Elbow to wrist of a small robot's arm, driven side only; a second part closes it at the seam plane z = 0. Datum: the elbow axis on that plane, z toward the servo horn, y up the arm; mm.

The horn's face is at z 18.5: 20 across, with four M2 threads on a 14 circle, in line with and across the arm, each in a boss 3 across and 1 high. The upper arm's end turns inside, 80° each way. It reaches 14.4 from the axis and out to z 16.2.

The hand begins at y −32. It is hollow, 44 wide, with a slot at the seam 26.4 wide and 1.6 high on this side, its mouth chamfered by 0.5. Inside it, clamping faces stand at z 1.5 round 2.2 mm screws at x ±9, y −40.

The hand holds 50 g at y −79. The servo stalls at 1.5 N m, and falls land on the hand. We need 10,000 a year.

The servo's stall torque governs, not the prop, which asks only 0.05 × 9.81 × 0.079 = 0.04 N m. At stall each of the four bosses passes 1.5 / (4 × 0.007) = 54 N into a radial slot 3.05 wide and 1.1 deep. Two screws at x ±7 merely clamp, with their heads sunk to within 0.3 mm of flush.

I mould it in PC-ABS. The cheek is 3.3 mm thick, with a 1.5 mm round at its root, where a fall bends it. The fork's floor lies 17.2 below the axis at the seam and leans 3° for release. That still leaves nearly 2 mm to the turning arm.

Below the floor the wrist is hollowed to 2 mm walls, 1.5 toward the fork at the seam, so that no thick lump sinks. A tongue 26 wide, 12 long and 1.5 thick enters the hand's slot and is clamped by the hand's two screws. Its root is rounded. A fine line marks the cuff.

The part in build123d (millimetres):

```python
"""Forearm half."""

import math
from build123d import *

WRIST = 32
WALL = 2
DRAFT = 1
RIB_DRAFT = 0.6
PLAY = 0.1
SLIP = 0.05
RUNNING = 0.3
CORNER = WALL / 2
FOREARM_OUTLINE = [(-17.5, -WRIST, 2.5), (17.5, -WRIST, 2.5), (17.5, 17.5, 17.5), (-17.5, 17.5, 17.5)]
CHEEK = 21.8
FORK_FLOOR = 17.2
TONGUE = 1.5
FORK_CORNER, FORK_LEAN, FORK_WALL = 1.5, 3, 1.5  # the round at the root of a forearm's cheek; the draft of the fork's floor, and its wall at the seam
LINE = 0.8
CUFF = 4
HORN_CIRCLE = 14
HORN_BOSS, HORN_BOSS_HIGH = 3, 1  # round each tapped hole of the horn; the four centre a link and carry its torque
FORK = 18.5  # the faces of horn and idler, from the servo's middle
SEAT = 20.5
IDLER_HUB = 7.2
SMALL = (4.6, 1.7, 2.4, 4.6, 7)
CLAW_SCREWS = [(-9, -8), (9, -8)]
GROMMET = (8.4, 5.6)


def rectangle(x0, y0, x1, y1, radius=0.0):
    return [(x0, y0, radius), (x1, y0, radius), (x1, y1, radius), (x0, y1, radius)]


def ring_of(d, count, start=0.0):
    return [(d / 2 * math.cos(a), d / 2 * math.sin(a)) for a in (math.radians(start + 360 * k / count) for k in range(count))]


def contour(outline, z=0.0, inset=0.0, least=0.3):
    """Lines and arcs round the corners of an outline, drawn in by inset; least is the smallest radius left."""
    corners = []
    for before, (x, y, r), after in zip(outline[-1:] + outline[:-1], outline, outline[1:] + outline[:1]):
        u, v = Vector(x - before[0], y - before[1]).normalized(), Vector(after[0] - x, after[1] - y).normalized()
        turn = math.atan2(u.cross(v).Z, u.dot(v))
        inward = Vector(-(u + v).Y, (u + v).X).normalized()
        tip = Vector(x, y, z) + inward * (inset / math.cos(turn / 2))
        r = max(r - inset * math.copysign(1, turn), least) if r else 0
        leg = r * abs(math.tan(turn / 2))
        corners.append((tip - u * leg, tip + inward * math.copysign(r / math.cos(turn / 2) - r, turn), tip + v * leg))
    edges = []
    for (a, b, c), following in zip(corners, corners[1:] + corners[:1]):
        if (a - c).length > 1e-6:
            edges.append(Edge.make_three_point_arc(a, b, c))
        if (following[0] - c).length > 1e-6:
            edges.append(Edge.make_line(c, following[0]))
    return Wire(edges)


def slope(degrees):
    return math.tan(math.radians(degrees))


def prism(outline, z0, z1, inset=0.0, edge=0.0, draft=DRAFT):
    """An outline drawn from z0 to z1, narrowing by its draft, with the far edge rounded."""
    least = edge + PLAY if edge and inset else 0.3
    solid = Solid.make_loft([contour(outline, z0, inset, least), contour(outline, z1, inset + abs(z1 - z0) * slope(draft), least)], ruled=True)
    return solid.fillet(edge, solid.edges().filter_by_position(Axis.Z, z1 - 0.01, z1 + 0.01)) if edge else solid


def half_form(outline, depth, edge, inset=0.0):
    """Half a limb above its parting plane; with inset, the room in it."""
    return prism(outline, -1 if inset else 0, depth - inset, inset, max(edge - inset, CORNER) if edge else 0)


def peg(x, y, d, z0, z1, draft=RIB_DRAFT):
    """A round pin, d across at z0, that widens toward z1."""
    at = Plane((x, y, z0), x_dir=(0.6, 0.8, 0), z_dir=(0, 0, z1 - z0))
    length = abs(z1 - z0)
    return Solid.make_cone(d / 2, d / 2 + length * slope(draft), length, at) if draft else Solid.make_cylinder(d / 2, length, at)


def pegs(spots, d, z0, z1, draft=RIB_DRAFT):
    return [peg(x, y, d, z0, z1, draft) for x, y in spots]


def boss_slots(spots, z0, z1, d=HORN_BOSS, stretch=RUNNING):
    """They point at the axis: their flanks centre a piece on a ring of bosses and carry its torque, and their length takes up the scatter of the pitch circle."""
    half, end = (d + SLIP) / 2, (d + SLIP + stretch) / 2
    slot = Solid.extrude(Face(contour(rectangle(-end, -half, end, half, half))), (0, 0, z1 - z0))
    return [Pos(x, y, z0) * Rot(0, 0, math.degrees(math.atan2(y, x))) * slot for x, y in spots]


def boss_seats(spots, face=FORK):
    """Sockets in a link's inner face for the bosses of a horn."""
    return boss_slots(spots, face - 1, face + HORN_BOSS_HIGH + PLAY)


def peg_seats():
    """A round socket locates one peg of an idler, and a slot clocks the other."""
    return [peg(*CROSS[1], HORN_BOSS + SLIP, FORK - 1, FORK + HORN_BOSS_HIGH + PLAY, 0), *boss_seats(CROSS[3:])]


def notch(x, y, turn, wide=GROMMET[1] + 0.4, high=GROMMET[0] / 2, long=6, draft=3):
    """A slot from the parting plane through a side wall; as it comes, it takes half a grommet."""
    return Pos(x, y) * Rot(0, 0, turn) * prism(rectangle(-long / 2, -wide / 2, long / 2, wide / 2), -0.3, high, draft=draft)


def cheek_holes(spots, top=CHEEK + 1):
    return pegs(spots, SMALL[2], FORK - 1, SEAT + 0.2, 0) + pegs(spots, SMALL[3], SEAT, top, 0)


TWO = ring_of(HORN_CIRCLE, 2)
CROSS = ring_of(HORN_CIRCLE, 4)


def shifted(spots, x, y):
    return [(x + u, y + v) for u, v in spots]


def hub_holes(spots):
    """They pass an idler's hub and the head of its pivot screw."""
    return pegs(spots, IDLER_HUB + RUNNING, FORK - 1, CHEEK + 1, 0)


def forearm_rooms():
    """The gap of the fork, and the hollow in the wrist."""
    return [prism(rectangle(-25, -FORK_FLOOR, 25, 25), -1, FORK, edge=FORK_CORNER, draft=FORK_LEAN), prism(rectangle(-17.5, -WRIST, 17.5, WALL - FORK_WALL - FORK_FLOOR, 3), -1, CHEEK - WALL, WALL, CORNER)]


def cuff_line():
    """It runs all round the wrist."""
    return notch(0, CUFF - WRIST, 0, LINE, CHEEK + 1, 40, -RIB_DRAFT) - half_form(FOREARM_OUTLINE, CHEEK, 1.8, 0.4)


idle = False

with BuildPart() as part:
    add(half_form(FOREARM_OUTLINE, CHEEK, 1.8))
    add(prism(rectangle(-13, -WRIST - 12, 13, -WRIST + 1, 0.8), 0, TONGUE))  # the claw's root
    fillet(part.edges().filter_by(Axis.X).filter_by_position(Axis.Z, TONGUE - PLAY, TONGUE + PLAY).sort_by(Axis.Y)[-1], TONGUE / 2)
    add([*forearm_rooms(), cuff_line()], mode=Mode.SUBTRACT)
    add(cheek_holes(TWO) + pegs(shifted(CLAW_SCREWS, 0, -WRIST), SMALL[2], -1, 3, 0), mode=Mode.SUBTRACT)
    add(peg_seats() + hub_holes([(0, 0)]) if idle else boss_seats(CROSS), mode=Mode.SUBTRACT)

result = part.part
```
